A 3D lidar on a warehouse truck gives off 7 W and needs a mounting plate that also carries this heat away. Design the plate.

Seen from the lidar's axis, in mm:
- the lidar's base is 65 square and flat, with four M3 threads, 6 deep, at ±24 by ±18, reached from below;
- the plate stands on four 30 mm spacers at ±38 both ways, held by M4 screws from above;
- the carrier underneath has four M5 screws at ±48 both ways, with heads of 8.5; a key must reach them with the plate in place.

The lidar weighs about 0.27 kg. Air moves freely round the plate. The volume is 200 a year.

Heat decides the material: aluminium, here 5052-H32, spreads the 7 W from the lidar's base into the free rim and the underside. At 5 mm thick the plate is also flat and stiff enough for the sensor. It is laser-cut and drilled in a jig.

The size is 90 x 90. That leaves 7 from the spacer screws to the edge, and a rim of 12.5 round the lidar where the M4 heads sit.

The corners matter. A sharp one would just touch the heads of the M5 screws below, as seen from above. A radius of 7 opens a gap of nearly 3, so the carrier can be unscrewed with the lidar still on its plate.

The four M3 holes are 3.4 and the four M4 holes 4.5, all plain. The M3 screws go in from below before the plate is mounted.

The model, in CadQuery:

```python
"""Lidar plate. Carries the lidar and takes its heat."""

import cadquery as cq

CLEAR = {3: 3.4, 4: 4.5}
LEVEL_T = 5


def grid(u, v, at=(0, 0)):
    return [(at[0] + a, at[1] + b) for a in sorted({-u, u}) for b in sorted({-v, v})]


LEVEL_SCREWS = grid(38, 38)
LIDAR_SCREWS = grid(24, 18)

plate = (
    cq.Workplane("XY")
    .rect(90, 90)
    .extrude(LEVEL_T)
    .edges("|Z")
    .fillet(7)
)
plate = (
    plate.faces(">Z")
    .workplane(origin=(0, 0, LEVEL_T))
    .pushPoints(LIDAR_SCREWS)
    .hole(CLEAR[3])
)
plate = (
    plate.faces(">Z")
    .workplane(origin=(0, 0, LEVEL_T))
    .pushPoints(LEVEL_SCREWS)
    .hole(CLEAR[4])
)

result = plate
```
